One of these at each side holds a 40 kg switch to an upright panel indoors and earths it; 4,000 are needed a year. Measured from the switch's centreline, its mid-height and the panel, each takes two M10 screws 176.5 mm out at heights ±110, two M6 studs 175 mm out at ±67 in the housing's back, which stands 65 mm off the panel, and an M6 earth bolt 33 mm off the panel and 50 mm from mid-height. A tunnel 50 mm high runs across the middle of that back and comes to 46.5 mm from the panel; live copper, which needs 14 mm of air, lies beyond heights ±115, out to 160 mm and from 53 mm off the panel; the load is 200 N of weight and, from 300 N on the handle 357 mm out, 300 x 357 / 353 = 303 N away from the panel.

A channel does the job in one piece: a foot on the panel, a web 65 mm deep and a flange on the housing. It is laser cut from 3 mm S235, bent twice and zinc plated, which suits 4,000 a year without a press tool.

The web is cut back 54 mm wide at the middle, down to 44 mm from the panel, so the tunnel passes with 2 mm at each side and 2.5 mm in depth. Level with the live copper the web ends at height 100, which leaves 15 mm of air. Nearer the panel it tapers on to 123 mm with the foot, which has to reach the M10 screws.

The gap leaves two flange lugs, each 50 mm long. The pull alone bends them with 303 N x 14 mm / 150 mm³ = 28 MPa, far below the 235 MPa at which the steel yields.

The 11 mm slots are open outward, so panel holes drilled slightly too far apart still fit. Apart from the earth hole the bracket is symmetrical about mid-height, so the same piece turned round serves the other side.

The model, in build123d:

```python
"""Bracket, drawn for the right-hand side. X runs outward from the web's inner face, 158 mm from the switch's centreline; Y runs up from mid-height and Z off the panel."""

from build123d import *

WIDTH = 378
HEIGHT = 200
BACK = 65
NOTCH_Z = 77
STUD_X = 175
STUD_Z = 67
BRACKET_T, BRACKET_X, BRACKET_H, BRACKET_BEND = 3, 158, 246, 3
FIX_X, FIX_Z, FIX_SLOT = 353 / 2, 220 / 2, 11
FOOT_W, FLANGE_W, STUD_HOLE = WIDTH / 2 - BRACKET_X, 29, 7
WEB_EDGE = ((BRACKET_H / 2, 8), (HEIGHT / 2, 25), (HEIGHT / 2, 57), (NOTCH_Z, 57))  # height and depth
WEB_GAP, WEB_GAP_DEPTH = 54, 44  # clears the tunnel on the housing's back
EARTH_DEPTH, EARTH_Z, EARTH_HOLE = 33, 50, 6.6  # an M6 earth stud on each bracket
CUT = Mode.SUBTRACT

with BuildPart() as bracket:
    with BuildSketch(Plane.XZ) as channel:
        Polygon((0, 0), (FOOT_W, 0), (FOOT_W, BRACKET_T), (BRACKET_T, BRACKET_T), (BRACKET_T, BACK - BRACKET_T),
                (FLANGE_W, BACK - BRACKET_T), (FLANGE_W, BACK), (0, BACK), align=None)
        fillet(channel.vertices().group_by(Axis.X)[1], BRACKET_BEND)
        fillet(channel.vertices().group_by(Axis.X)[0], BRACKET_BEND + BRACKET_T)
    extrude(amount=BRACKET_H / 2, both=True)
    with BuildSketch(Plane.YZ):
        Polygon((0, -1), (BRACKET_H / 2, -1), *WEB_EDGE, (NOTCH_Z, BACK + 1), (WEB_GAP / 2, BACK + 1), (WEB_GAP / 2, WEB_GAP_DEPTH), (0, WEB_GAP_DEPTH), align=None)
        mirror(about=Plane.YZ)
    extrude(amount=BACK, both=True, mode=Mode.INTERSECT)
    with BuildSketch():
        with Locations((FIX_X - BRACKET_X + 10, FIX_Z), (FIX_X - BRACKET_X + 10, -FIX_Z)):
            SlotCenterToCenter(20, FIX_SLOT)
    extrude(amount=BRACKET_T, mode=CUT)
    with Locations((STUD_X - BRACKET_X, STUD_Z, BACK), (STUD_X - BRACKET_X, -STUD_Z, BACK)):
        Hole(STUD_HOLE / 2, BRACKET_T)
    with Locations(Location((BRACKET_T, -EARTH_Z, EARTH_DEPTH), (0, 90, 0))):
        Hole(EARTH_HOLE / 2, BRACKET_T)

result = bracket.part
```
